The robot's battery pack stands on the chassis, and a steel strap bridges it. I need the piece between the two. It stops the 11.5 kg pack from rattling when the robot crosses door sills.

Take the middle of the pack's top as datum. The pack is 216 mm wide across the robot and 150 mm long. The strap runs across it, 40 mm wide, with its flat underside 3 mm above the pack. That underside is flat for 108 mm to each side, then bends down. The piece stays on the strap when the pack is changed. The pack slides in and out lengthways, under the strap, pulled by hand. The bay is dry and warm. We need 400 a year.

The gap is fixed at 3 mm, but pack and strap both vary a little, so the piece has to be soft. I make it of foam 4 mm thick. It is squeezed by 1 mm, a quarter of its thickness, which takes up the play and still lets a hand draw the pack out. That needs a foam that presses back with no more than 5 kPa at this squeeze: over the pad's 78 cm² it bears on the pack with 39 N. A firm sponge rubber of 50 kPa would bear with 390 N and hold the pack fast.

It is 40 mm wide, the strap's full width, for the most grip and glue. Its length is 196 mm. That ends 10 mm inside each side of the pack and well before the strap's bends, so it lies flat everywhere. The corners are rounded to 3 mm, which leaves no sharp tip to peel as the pack slides past.

A steel-rule die cuts the outline from sheet in one stroke. The foam is glued to the strap.

The part in build123d (millimetres):

```python
"""Battery pad, drawn unsqueezed: x runs along the pack, y across it, and z = 0 is the pad's underside, 1 mm below the pack's top."""

from build123d import *

BATTERY = (150, 216, 200)
STRAP_W = 40
PAD_T = 4


def rounded(corners):
    """A polygon of corners (x, y) or (x, y, radius)."""
    with BuildSketch() as shape:
        Polygon(*[c[:2] for c in corners], align=None)
        for x, y, *radius in corners:
            if radius:
                fillet(shape.vertices().sort_by_distance((x, y, 0))[0], radius[0])
    return Sketch([f if f.normal_at().Z > 0 else -f for f in shape.faces()])


def oblong(xs, ys, *radius):
    return rounded([(xs[i], ys[j], *radius) for i, j in ((0, 0), (1, 0), (1, 1), (0, 1))])


def about(size, middle=0):
    return (middle - size / 2, middle + size / 2)


with BuildPart() as pad:
    extrude(oblong(about(STRAP_W), about(BATTERY[1] - 20), 3), PAD_T)

result = pad.part
```
